The motor and switch cabinet of a tracked saw need a weather cover that lowers over them from above, and this part is its front, roof and rear, between two flat end walls with outer faces at y = -370 and 226; x is measured from the wheel spindle, y from the middle and z from the floor. It stands against a wall at x = 349 with an M6 screw at y = 85, z = 402, clears an M12 jack screw at y = 132, z = 418, rests on a lifting pad at z = 742, and lets an eye with a 24 mm washer through at x = 523, y = -14. At the rear a cabinet cover must come out, spanning y -280 to 210 and z 466 to 728 but starting at z = 528 left of y = -217, with a battery drawer below it; rain and slurry, 200 a year.

The cover carries little more than itself, so 2 mm DC01 is enough. One laser-cut sheet with three bends makes the front, the roof and the rear, which leaves welds only at the end walls. It is 549 mm long and 352 mm high, with a 38 mm chamfer along the top front edge.

The eye's washer must sit on the lifting pad, not on thin sheet. The roof therefore has a 26 mm hole, and the lifting load bypasses the hood.

The rear opening follows the cabinet cover's stepped outline with 3 mm all round. It runs out through the lower edge, so the hood can drop over the cabinet, and both the cover and the battery drawer come out with the hood in place.

In the front wall a notch 30 mm wide clears the jack screw up to z = 433. The wall behind rises to z = 436 there, and closes it. Over most of its width that wall ends at z = 408, and the hood's front laps over it by 16 mm, down to z = 392. Nothing else needs a notch, and one up to z = 420 would leave a hole 12 mm high that lets slurry in to the motor.

CAD program (build123d, mm):

```python
"""Hood."""

from build123d import *

JACK = (132, 418)
EYE_AT = (523, -14)
EYE_WASHER = (13, 24, 2.5)
SKIN = 2
HOOD_X, HOOD_Y, HOOD_Z, HOOD_CHAMFER = (347, 896), (-370, 226), (392, 744), 38
HOOD_SCREW_Z = 402
HOOD_FRONT_SCREW = 85
HOOD_PLAY = 3
BOX_Z = (276, 466)
DOOR_Y, DOOR_Z, DOOR_STEP, DOOR_LAP = (-262, 192), (484, 710), (-199, 546), 18  # the opening in the cabinet's back, and how far the cabinet's cover laps over its edge
CLEAR = {3: 3.4, 4: 4.5, 5: 5.5, 6: 6.6, 8: 9, 10: 11, 12: 13.5, 16: 17.5}  # ISO 273, medium
FAR = (0, 1, 0)


def outline(points, plane=Plane.XY):
    """A polygon; a corner (x, y, r) is rounded."""
    with BuildSketch(plane) as sketch:
        Polygon(*[p[:2] for p in points], align=None)
        for x, y, r in [p for p in points if len(p) == 3]:
            fillet(sketch.vertices().sort_by_distance((x, y, 0))[0], r)
    return sketch.sketch


def bent(points, t, plane, radius=None):
    """The section of a sheet that lies to the left of a line, with one inside radius at all its bends."""
    radius = radius or t
    ways = [(Vector(b) - Vector(a)).normalized() for a, b in zip(points, points[1:])]
    left = [Vector(-w.Y, w.X) for w in ways]
    line, other = [], []
    for p, a, b in zip(points, left[:1] + left, left + left[-1:]):
        q, turn = Vector(p) + (a + b) * (t / (1 + a.dot(b))), a.cross(b).Z
        line.append((*p, radius + t * (turn > 0)) if turn else p)
        other.append((q.X, q.Y, radius + t * (turn < 0)) if turn else (q.X, q.Y))
    return outline(line + other[::-1], plane)


def side_plane(y):
    """Upright and lengthwise at y; its normal points to the left side."""
    return Plane.XZ.offset(-y)


HOOD_LINE = [(HOOD_X[1], HOOD_Z[0]), (HOOD_X[1], HOOD_Z[1]), (HOOD_X[0] + HOOD_CHAMFER, HOOD_Z[1]), (HOOD_X[0], HOOD_Z[1] - HOOD_CHAMFER), (HOOD_X[0], HOOD_Z[0])]


def door_line(lap):
    """The cabinet's rear opening (y, z), widened by lap all round."""
    left, right, low, high, step_y, step_z = DOOR_Y[0] - lap, DOOR_Y[1] + lap, DOOR_Z[0] - lap, DOOR_Z[1] + lap, DOOR_STEP[0] - lap, DOOR_STEP[1] - lap
    return [(y, z, 5) for y, z in ((right, low), (right, high), (left, high), (left, step_z), (step_y, step_z), (step_y, low))]


with BuildPart() as hood:
    extrude(bent(HOOD_LINE, SKIN, side_plane(HOOD_Y[0] + SKIN)), HOOD_Y[1] - HOOD_Y[0] - 2 * SKIN, dir=FAR)
    with BuildSketch(Plane.XY.offset(HOOD_Z[1])):
        with Locations(EYE_AT):
            Circle(EYE_WASHER[1] / 2 + 1)
    extrude(amount=-SKIN, mode=Mode.SUBTRACT)
    with BuildSketch(Plane.YZ.offset(HOOD_X[0])):
        with Locations((JACK[0], HOOD_Z[0])):
            RectangleRounded(30, 2 * (JACK[1] + 15 - HOOD_Z[0]), 8)
        with Locations((HOOD_FRONT_SCREW, HOOD_SCREW_Z)):
            Circle(CLEAR[6] / 2)
    extrude(amount=SKIN, mode=Mode.SUBTRACT)
    with BuildSketch(Plane.YZ.offset(HOOD_X[1])):  # open over the cabinet's cover and the battery drawer
        right, *round_cover, left = door_line(DOOR_LAP + HOOD_PLAY)
        add(outline([(right[0], BOX_Z[0]), *round_cover, (left[0], BOX_Z[0])]))
    extrude(amount=-SKIN, mode=Mode.SUBTRACT)

result = hood.part
```
